When a robot's weld path is taught, a brass pointer takes the nozzle's place. Between uses it needs a parking place under the head's aluminium mounting plate.

- The plate's underside has an M8 x 1 thread, 12 mm deep.
- The pointer has an M8 x 1 stub 10 mm long and a shoulder 11 mm across. It hangs point down.
- A spare nozzle, 12 mm wide and 21 mm long, hangs from the same plate, 18.6 mm away centre to centre. Fingers must reach the pointer past it.
- The pointer is screwed in and out by hand, often daily, and must not shake loose on the moving arm.
- 300 are needed a year.

Screwed straight into the plate, the pointer would hang beside the spare nozzle with little room for fingers. A post 20 mm long brings its shoulder down almost level with the nozzle's tip, where it can be gripped.

The upper end is an M8 x 1 stub, 10 mm long, with a relief groove so that the shoulder seats flat on the plate. The lower end has an M8 x 1 thread 12 mm deep, which takes the whole of the pointer's stub. Whether hand tightness holds it on the moving arm is to be tested. Both threads are right-handed, so if both were only hand-tight, the post could come out of the plate with the pointer. The upper stub is therefore fitted with medium-strength thread locker, cured before the pointer is first screwed in; the lower thread stays dry.

The body is 14 mm across for the first 10 mm, leaving 5.6 mm to the nozzle. It then tapers to 11 mm, flush with the pointer's shoulder.

Free-cutting brass C360 threads cleanly, runs smoothly by hand and needs no coating. The outside and stub are turned from bar, and the lower thread is tapped.

The part in build123d (millimetres):

```python
"""Pointer post."""

import math
from collections import namedtuple
from build123d import *

LEAD_IN = 0.5
MOUTH_DEPTH, MOUTH_ANGLE = 1.6, 30  # the lead-in of a bore that an O-ring or a bearing enters
PITCH = {3: 0.5, 4: 0.7, 5: 0.8, 6: 1, 8: 1.25, 10: 1.5, 12: 1.75, 16: 2}
DRILL_POINT = 140
Flat = namedtuple("Flat", "name corners top floor")
Swath = namedtuple("Swath", "name corners top floor")
Seat = namedtuple("Seat", "name d top floor at cored fit", defaults=((0, 0), 0, False))
BackFace = namedtuple("BackFace", "name d top floor at through")
LineBore = namedtuple("LineBore", "name d top floor at", defaults=((0, 0),))  # finishes seats whose fit is "in line", in one clamping
Mouth = namedtuple("Mouth", "name d level at behind", defaults=((0, 0), False))
Land = namedtuple("Land", "name d width top floor")
Bevel = namedtuple("Bevel", "name line top floor")
Pocket = namedtuple("Pocket", "name corners top floor fit", defaults=(False,))
Slots = namedtuple("Slots", "name lines width top floor")
Reamed = namedtuple("Reamed", "name points d top floor through spare", defaults=(True, 1))
Tapped = namedtuple("Tapped", "name points d top floor through pitch", defaults=(False, None))
Sunk = namedtuple("Sunk", "name points d top floor")


def polar(r, angle, at=(0, 0)):
    return at[0] + r * math.cos(math.radians(angle)), at[1] + r * math.sin(math.radians(angle))


def oblong(u0, u1, v0, v1, r=0):
    return [(u0, v0, r), (u1, v0, r), (u1, v1, r), (u0, v1, r)]


BEAM_Z = -394
LENS_T, WINDOW_T, LENS_RING = 3, 2, 1.6  # ring: the room of an O-ring of cord 2 that presses the glass home
FOCUSING_F = 150
LENS_CLEAR = 15
SILICA = 1.45


def lens_crown(focal):
    """The radius of a plano-convex lens and its thickness in the middle."""
    radius = (SILICA - 1) * focal
    return radius, LENS_T + radius - math.sqrt(radius ** 2 - (LENS_CLEAR / 2) ** 2)


def back_focus(focal, window=0):
    """From a lens's flat face to its focus, through a window of that thickness."""
    return round(focal - lens_crown(focal)[1] / SILICA + window * (1 - 1 / SILICA), 1)


MIRROR_UNDER = -28
LENS_BLOCK_H = 37
HOLDER_H = 26
FOCUS_Z = BEAM_Z + MIRROR_UNDER - LENS_RING - LENS_T - back_focus(FOCUSING_F, WINDOW_T)
NOZZLE_TUBE_L = 59
HOLDER_Z = BEAM_Z + MIRROR_UNDER - LENS_BLOCK_H - HOLDER_H
Stub = namedtuple("Stub", "thread length body bore")
NOZZLE_L = 21  # its tip stands 10 from the focus: the wire passes under its rim, and it clears both walls of a fillet
NOZZLE = Stub(8, 10, [(6, 0), (6, -7), (3.2, -NOZZLE_L)], 4.8)  # its bore passes the beam at both ends of the wobble
POINTER_L, POST_L, STUB_SOCKET = HOLDER_Z - NOZZLE_TUBE_L - FOCUS_Z, 20, NOZZLE.length + 2
POINTER = Stub(8, 10, [(5.5, 0), (5.5, -3), (0.8, -POINTER_L)], 0)
POINTER_POST = Stub(8, 10, [(7, 0), (7, -10), (5.5, -POST_L)], 0)  # its stub is fitted with medium-strength thread locker; the pointer's thread stays dry
POST_CUTS = {"-Z": [Tapped("pointer", [(0, 0)], POINTER.thread, -POST_L, STUB_SOCKET - POST_L, False, 1)]}
RELIEF_W, RELIEF_DEPTH = 2, 0.8


def point(axis, at, level):
    """The point at level along the axis; at gives its other two coordinates in the order x, y, z."""
    xyz = list(at[:2])
    xyz.insert("XYZ".index(axis[-1]), level)
    return Vector(*xyz)


def outward(side):
    return point(side, (0, 0), -1 if side[0] == "-" else 1)


def facing(side, level, at=(0, 0)):
    """A place whose z looks toward that side."""
    return Location(Plane(point(side, at, level), x_dir=(0, 1, 0) if side[-1] == "X" else (1, 0, 0), z_dir=outward(side)))


def outline(corners, place, inset=0):
    """A face bounded by lines and corner arcs, moved inward by inset; place puts (u, v) into space."""
    points = [Vector(c[0], c[1]) for c in corners]
    sense = math.copysign(1, sum(a.cross(b).Z for a, b in zip(points, points[1:] + points[:1])))
    bends = []
    for k, p in enumerate(points):
        come, go = (p - points[k - 1]).normalized(), (points[(k + 1) % len(points)] - p).normalized()
        turn = math.atan2(come.cross(go).Z, come.dot(go))
        p += Vector(0, 0, sense).cross(come + go) * (inset / (1 + come.dot(go)))
        r = corners[k][2] if len(corners[k]) > 2 else 0
        if r:
            r = max(r - math.copysign(1, turn * sense) * inset, r / 4)
            leg = r * math.tan(abs(turn) / 2)
            bends.append([p - come * leg, p + (go - come).normalized() * (math.hypot(r, leg) - r), p + go * leg])
        else:
            bends.append([p])
    bends = [[place((p.X, p.Y)) for p in bend] for bend in bends]
    edges = []
    for bend, after in zip(bends, bends[1:] + bends[:1]):
        if len(bend) > 1:
            edges.append(Edge.make_three_point_arc(*bend))
        if (after[0] - bend[-1]).length > 1e-6:
            edges.append(Edge.make_line(bend[-1], after[0]))
    return Face(Wire(edges))


def sketch(axis, level, corners, inset=0):
    return outline(corners, lambda p: point(axis, p, level), inset)


def prism(axis, start, end, corners, mode=Mode.ADD, inset=0):
    """Extrudes an outline along the axis."""
    return extrude(sketch(axis, min(start, end), corners, inset), abs(end - start), dir=outward(axis[-1]), mode=mode)


def spin(axis, section, at=(0, 0), mode=Mode.ADD):
    """Revolves a half section about the axis through at."""
    face = outline(section, lambda p: point(axis, (at[0], at[1] + p[0]), p[1]))
    return revolve(face, Axis(point(axis, at, 0), outward(axis[-1])), mode=mode)


def rod(axis, d, start, end, points=((0, 0),), mode=Mode.ADD):
    """Cylinders along the axis."""
    discs = [Face(Wire.make_circle(d / 2, Plane(facing(axis[-1], min(start, end), p)))) for p in points]
    return extrude(discs, abs(end - start), dir=outward(axis[-1]), mode=mode)


def bore(axis, d, start, end, points=((0, 0),)):
    return rod(axis, d, start, end, points, Mode.SUBTRACT)


def sleeve(inner, outer, start, end, mode=Mode.ADD):
    return spin("Z", oblong(inner / 2, outer / 2, start, end), mode=mode)


def slot(a, b, width):
    angle = math.degrees(math.atan2(b[1] - a[1], b[0] - a[0]))
    return [(*polar(width / math.sqrt(2), angle + turn, end), width / 2) for end, turn in ((a, 135), (a, 225), (b, -45), (b, 45))]


def pilot_hole(cut):
    """Diameter and full depth of the drilled hole under a thread or reamed hole."""
    depth = abs(cut.top - cut.floor)
    if isinstance(cut, Tapped):
        pitch = cut.pitch or PITCH[cut.d]
        return round(cut.d - pitch + 0.01, 1), depth + (0 if cut.through else 2 * pitch)
    if isinstance(cut, Reamed):
        return cut.d - 0.2, depth + (0 if cut.through else cut.spare)
    return cut.d, depth


def hole_shape(cut):
    """One hole, from z = 0 downward; a blind one ends in its pilot hole and the drill's point."""
    depth, (pilot, deep) = abs(cut.top - cut.floor), pilot_hole(cut)
    with BuildPart() as hole:
        rod("Z", cut.d, 0, -depth)
        if not cut.through:
            spin("Z", [(0, 0), (pilot / 2, 0), (pilot / 2, -deep), (0, -deep - pilot / 2 / math.tan(math.radians(DRILL_POINT / 2)))])
    return hole.part


def machine(*tables):
    """Takes a piece's machined features off the part that is being built."""
    for side, features in (row for table in tables for row in table.items()):
        for cut in features:
            if isinstance(cut, (Flat, Swath, Pocket)):
                prism(side, cut.floor, cut.top, cut.corners, Mode.SUBTRACT, -3 if isinstance(cut, Flat) else 0)
            elif isinstance(cut, Seat) and cut.fit:
                r, lead = cut.d / 2, math.copysign(LEAD_IN, cut.floor - cut.top)
                spin(side, [(0, cut.top), (r + LEAD_IN, cut.top), (r, cut.top + lead), (r, cut.floor), (0, cut.floor)], cut.at, Mode.SUBTRACT)
            elif isinstance(cut, (Seat, BackFace, LineBore)):
                bore(side, cut.d, cut.top, cut.floor, [cut.at])
            elif isinstance(cut, Mouth):
                inward = MOUTH_DEPTH * (1 if (side[0] == "+") == cut.behind else -1)
                spin(side, [(0, cut.level), (cut.d / 2 + MOUTH_DEPTH * math.tan(math.radians(MOUTH_ANGLE)), cut.level), (cut.d / 2, cut.level + inward), (0, cut.level + inward)], cut.at, Mode.SUBTRACT)
            elif isinstance(cut, Land):
                spin(side, oblong((cut.d - cut.width) / 2, (cut.d + cut.width) / 2, cut.top, cut.floor), mode=Mode.SUBTRACT)
            elif isinstance(cut, Bevel):
                (a, b), depth = (point(side, p, cut.top) for p in cut.line), abs(cut.top - cut.floor)
                across = outward(side).cross(b - a).normalized() * depth
                extrude(Face(Wire.make_polygon([a - across, a + across, a - outward(side) * depth])), (b - a).length, dir=(b - a).normalized(), mode=Mode.SUBTRACT)
                for end in cut.line:
                    spin(side, [(0, cut.top), (depth, cut.top), (0, cut.floor)], end, Mode.SUBTRACT)
            elif isinstance(cut, Sunk):
                bore(side, cut.d, cut.top, cut.floor, cut.points)
            elif isinstance(cut, Slots):
                extrude([sketch(side, cut.floor, slot(a, b, cut.width)) for a, b in cut.lines], abs(cut.top - cut.floor), dir=outward(side), mode=Mode.SUBTRACT)
            else:
                hole = hole_shape(cut)
                with Locations(*[facing(side, cut.top, p) for p in cut.points]):
                    add(hole, mode=Mode.SUBTRACT)


def stub_outside(piece):
    """(radius, z) from the tip to the end of the threaded stub."""
    r = piece.thread / 2
    return piece.body[::-1] + [(r, 0), (r, piece.length - 0.7), (r - 0.7, piece.length)]


piece = POINTER_POST
cuts = POST_CUTS

outside = stub_outside(piece)
with BuildPart() as part:
    spin("Z", outside + [(piece.bore / 2, piece.length), (piece.bore / 2, outside[0][1])])
    sleeve(piece.thread - 2 * RELIEF_DEPTH, piece.thread + 1, 0, RELIEF_W, Mode.SUBTRACT)
    machine(cuts or {})

result = part.part
```
